- Job: drives the first gear stage of a robot's turning axis, straight from a servo motor.
- Datum: the motor's mounting face. Distances run outward along its shaft.
- Shaft: Ø19, ends at 35 mm, with a 6 mm key and an M6 thread in its end. A Ø23 shoulder ends at 4 mm.
- Mating gear: 100 spur teeth, module 1.5, 20° pressure angle, from 41 to 56 mm. Centre distance 93.75 mm, reduction 4:1, play 0.15 mm at the pitch circle.
- Room: a round chamber of Ø56, 75 mm deep, open toward the gear.
- Load: 3.2 N m steady, 9.5 N m peak, reversing, at up to 3,200 rpm.
- Runs in grease, closed off from dust.
- 200 a year.

The 4:1 reduction against 100 teeth gives 25 teeth, 40.5 mm over the tips. The gear lies beyond the end of the shaft, so the teeth sit at the far end of a 54 mm long sleeve whose Ø32 hub reaches back to the shaft's shoulder. They are 18 mm wide against the gear's 15 and overlap it on both sides.

At peak the tooth force is 9.5 / 0.01875 = 507 N. That gives about 60 MPa of bending at the root and 500 MPa on the flanks. Case-hardened 16MnCr5 carries this with ample margin for emergency stops and wear.

The blank is turned, hobbed, broached and hardened, and the bore is then ground to run true. The keyway goes right through, so it can be broached. It leaves 3.8 mm of hub above it. An M6 screw and a washer on the toothed end pull the pinion against the shoulder.

The part in CadQuery (millimetres):

```python
"""Pinion. The toothed end is on z = 0, 58 mm from the motor's face, and Z runs back toward the motor."""

import math
import cadquery as cq

LEAD = 0.5  # lead-in chamfer


def polar(r, angle):
    return r * math.cos(math.radians(angle)), r * math.sin(math.radians(angle))


SERVO_80_SHAFT = 19
SERVO_80_KEY = 6
MODULE = 1.5
PINION_TEETH = 25
BACKLASH = 0.15
PINION_W = 18
PINION_L = 54
PINION_HUB = 32


def tooth_gaps(teeth, width):
    """The gaps between involute teeth of 20 degrees; the first tooth is centred on X."""
    pitch_r, pressure = MODULE * teeth / 2, math.radians(20)
    base_r, radii = pitch_r * math.cos(pressure), (pitch_r - 1.25 * MODULE, pitch_r, pitch_r + 1.1 * MODULE)

    def flank(r, side):
        a = math.acos(min(base_r / r, 1))
        tooth = (math.pi * MODULE - BACKLASH) / (4 * pitch_r) + math.tan(pressure) - pressure - math.tan(a) + a
        return polar(r, side * (180 / teeth - math.degrees(tooth)))

    left, right = ([flank(r, side) for r in radii] for side in (1, -1))
    gap = (
        cq.Workplane("XY")
        .moveTo(*right[0])
        .threePointArc(right[1], right[2])
        .lineTo(*left[2])
        .threePointArc(left[1], left[0])
        .close()
        .extrude(width)
        .val()
    )
    return cq.Workplane("XY").polarArray(0, 180 / teeth, 360, teeth).eachpoint(lambda loc: gap.moved(loc))


def key_top(shaft, key):
    return shaft / 2 + 0.4 * key


def keyway(shaft, key, length):
    """A hub's DIN 6885 keyway toward X."""
    return cq.Workplane("XY").box(key_top(shaft, key) + 0.3, key, length, centered=(False, True, False))


PINION_TIP_R = MODULE * (PINION_TEETH + 2) / 2

pinion = (
    cq.Workplane("XY")
    .circle(PINION_TIP_R)
    .extrude(PINION_W)
    .faces(">Z")
    .workplane()
    .circle(PINION_HUB / 2)
    .extrude(PINION_L - PINION_W)
    .faces(">Z")
    .workplane()
    .hole(SERVO_80_SHAFT)
)
pinion = pinion.faces(">Z").edges().chamfer(LEAD)
pinion = pinion.faces("<Z").edges(cq.selectors.RadiusNthSelector(0)).chamfer(LEAD)
pinion = pinion.cut(tooth_gaps(PINION_TEETH, PINION_W)).cut(keyway(SERVO_80_SHAFT, SERVO_80_KEY, PINION_L))

result = pinion
```
